When power fails, a 3 mm pin drops beside the motor shaft of a robot's wrist joint and has to catch something. That something is your part.

It sits loose round a 26 mm hub on the rotor. On one side is a friction lining, on the other a wave spring that presses with 50 N; both cover diameters from 26.4 to 31.6 mm. Friction is about 0.35 at the lining and 0.15 at the spring. The part may be up to 2 mm thick; the clamp is set to suit. The pin stands at 19 mm radius, parallel to the shaft. Motor windings begin at 22.8 mm radius.

The reducer behind the motor is 100:1. The output may sag by at most 0.7° before the pin catches, and the brake must hold 28 N·m there. If the pin drops at speed, the part stops and the rotor slips. It runs dry. Three a year.

Slip comes first: 50 N × (0.35 + 0.15) × 14.5 mm = 0.36 N·m at the rotor, or 36 N·m at the output, so the clamp holds the 28 asked for. The pin then sees only 0.36 / 0.019 = 19 N, plus the knock as it catches.

That knock and the rubbing call for a hard surface. I cut the star by laser from hard spring steel strip, 1.52 mm thick, then tumble and blacken it.

A ring reaches from a 26.2 mm bore, which turns freely on the hub, to 34 mm, so that it covers lining and spring. Six spokes, 5 mm wide, stand out from it to 21 mm radius. They overlap the whole pin and still clear the windings by 1.6 mm.

The pin may land on a spoke and has to wait for the next one. With six spokes that is at most 60° of rotor, or 0.6° at the output. The gaps are nearly 15 mm wide for a 3 mm pin, so it drops in easily even as the rotor turns.

The part in CadQuery (millimetres):

```python
"""Small brake star."""

import cadquery as cq

pin_r = 19
star_r = 21
clamp_d = 26
STAR_T = 1.52

profile = (
    cq.Sketch()
    .circle(pin_r - 2)
    .parray(star_r / 2, 30, 360, 6)
    .rect(star_r, 5)
    .reset()
    .circle(clamp_d / 2 + 0.1, mode="s")
    .clean()
)

star = cq.Workplane("XY").placeSketch(profile).extrude(STAR_T)

result = star
```
